This board closes the bottom of a small walnut box that holds a hand-cranked coffee grinder. It is also the floor on which the grounds drawer slides.

- Walls: 110 × 110 mm outside, 8 mm thick, standing centred on the board.
- The lower edges of the two side walls have pilot holes 1.8 mm across and 18 mm deep. They lie 51 mm either side of the centre and 30 mm in front of and behind it.
- The drawer is 92.8 mm wide and slides out at the front, flush on the board's upper face.
- The board must come off with a screwdriver, because the grinding parts are cleaned from below.
- It carries a 1.2 kg mill and a 40 N push on the crank, and stands on a table in a heated kitchen.
- It must match the box and give it a wider footing.
- 400 a year.

The board shows, so it is walnut like the walls: sawn to 130 × 130 × 8 mm, which puts the footing 10 mm outside the box on every side.

A 30-degree bevel, 7 mm wide, is routed round the upper edge. It leaves about 4 mm of upright edge and a flat of 116 mm, so the walls stand 3 mm inside the bevel and the drawer runs on a level face.

Since the board must come off, there is no glue. Four 2.5 × 25 mm wood screws go up into the side walls. With 8 mm of board, 17 mm is left for the 18 mm pilots. The holes are 2.8 mm, a little free on the screws, and their 5.4 mm countersinks keep the heads off the table. The grain runs from side to side: the sawn board is square, so it is drilled with the 102 mm between the screws along the grain and the 60 mm across it. Walnut moves up to 0.26% across the grain for each 1% of moisture, so a 4% swing between the heated months and summer changes the 60 mm between the screws by 0.6 mm. That is about 0.15 mm either way at each screw, just the room in its hole. With the grain from front to back, the 102 mm between the side walls would change by 1.1 mm, and the screws would drag the walls along. The board is stained dark and varnished.

The part in OpenSCAD (millimetres):

```openscad
// Base.

$fn = 96;

BOX = 110;
WALL = 8;
BEVEL = 30;
BASE = 130;  // grain along x, from side to side
BASE_T = 8;
BASE_BEVEL_W = 7;
BASE_SCREW_Y = 30;
BASE_HOLE = 2.8;
BASE_SINK = 5.4;
WALL_MID = (BOX - WALL) / 2;

drop = BASE_BEVEL_W * tan(BEVEL);
eps = 0.01;

module centered_slab(width, height) {
    translate([-width / 2, -width / 2, 0])
        cube([width, width, height]);
}

// Screw hole with a 90 degree countersink in the underside
module screw_hole() {
    translate([0, 0, -eps]) {
        cylinder(h = BASE_T + 2 * eps, d = BASE_HOLE);
        cylinder(h = BASE_SINK / 2 + eps, r1 = BASE_SINK / 2 + eps, r2 = 0);
    }
}

difference() {
    hull() {
        centered_slab(BASE, BASE_T - drop);
        centered_slab(BASE - 2 * BASE_BEVEL_W, BASE_T);
    }
    for (x = [-WALL_MID, WALL_MID], y = [-BASE_SCREW_Y, BASE_SCREW_Y])
        translate([x, y, 0])
            screw_hole();
}
```
